A pinion drives the 45 kg torch carriage of a cutting machine along a beam. Three of these toothed parts, laid end to end, are what it runs on.
- Pinion: module 2, 20°, 25 teeth, 20 mm face. Its upright axis stands 48 mm from the seat's datum edge.
- Seat: level, 20 mm wide, beside a datum edge 2 mm high.
- M6 threads lie 10 mm from that edge, at 0, ±280 and ±560 mm from each part's middle. The pattern repeats every 1,256.64 mm.
- The carriage travels 3,380 mm, and the pitch must run on unbroken over the joints.
- A stalled drive pushes along the teeth with 3,200 N.
- Scale dust falls on the teeth; they are greased weekly.
- 600 a year.

The joints set the length. Each rack is given exactly 200 pitches, 200 × 2π = 1,256.64 mm, and both ends lie in the middle of a tooth gap. The next piece then carries on the pitch, and no tooth is split. But at that full length the ends would butt with nothing to spare: a rack cut 0.1 mm too long would widen the pitch at its joint by as much. So each end is 0.1 mm shorter, which makes the rack 1,256.44 mm long and leaves 0.2 mm open at each joint. The joints are set by the teeth, with a short piece of the same rack clamped across them while the screws are tightened. Three pieces make 3,770 mm, enough for 3,380 mm of travel.

I mill them from C45 bright bar. In a stall one tooth takes 3,200 N at its tip: 6 × 3,200 × 4.5 / (20 × 4.96²) = 176 MPa at the root. C45 yields only above 300 MPa, so the teeth need no hardening against bending. Wear is another matter: scale is harder than soft C45 and grinds the flanks. The weekly grease slows that but doesn't stop it, for it also holds the scale and turns into a grinding paste. So brush the old grease off the teeth before the new goes on, and look at them for wear.

The section is 20 mm high and 25 mm from back to tooth tip. That puts the pitch line 23 mm from the datum edge, which meets the pinion's 25 mm pitch radius. The tooth roots lie at 20.5 mm, just past the 20 mm seat, so scale can drop out of the gaps.

Five counterbored holes take M6 screws. The counterbores end 5 mm short of the roots.

The part in CadQuery (millimetres):

```python
"""Cross rack, lying along Y. Its back, x = 0, stands against the datum edge; z = 0 is halfway up, so the seat is at z = -10."""

import math
import cadquery as cq

CLEAR = {3: 3.4, 4: 4.5, 5: 5.5, 6: 6.6, 8: 9, 10: 11, 12: 13.5}
COUNTERBORE, SUNK = {4: 8, 5: 10, 6: 11, 8: 15}, {4: 5, 5: 6, 6: 7, 8: 9}
MODULE = 2
RACK_FACE, RACK_HEIGHT = 20, 25
CROSS_RACK_TEETH = 200
CROSS_RACK_TRIM = 0.1  # off each end, so that the racks never butt and the teeth set the joints
CROSS_RACK_HOLES = (-560, -280, 0, 280, 560)
CROSS_RACK_EDGE = 10


def rack_outline(module, teeth, height, trim):
    """A rack along v with its back on u = 0; both ends lie in the middle of a gap, less the trim."""
    pitch, lean, root = math.pi * module, math.tan(math.radians(20)), height - 2.25 * module
    top, foot, half = pitch / 4 - module * lean, pitch / 4 + 1.25 * module * lean, teeth * pitch / 2
    tooth = [(root, -foot), (height, -top), (height, top), (root, foot)]
    end = half - trim
    return [(0, -end), (root, -end), *[(u, v + (k + 0.5) * pitch - half) for k in range(teeth) for u, v in tooth], (root, end), (0, end)]


rack = (
    cq.Workplane("XY")
    .workplane(offset=-RACK_FACE / 2)
    .polyline(rack_outline(MODULE, CROSS_RACK_TEETH, RACK_HEIGHT, CROSS_RACK_TRIM))
    .close()
    .extrude(RACK_FACE)
    .faces(">Z")
    .workplane(origin=(0, 0, 0))
    .pushPoints([(CROSS_RACK_EDGE, y) for y in CROSS_RACK_HOLES])
    .cboreHole(CLEAR[6], COUNTERBORE[6], SUNK[6])
)

result = rack
```
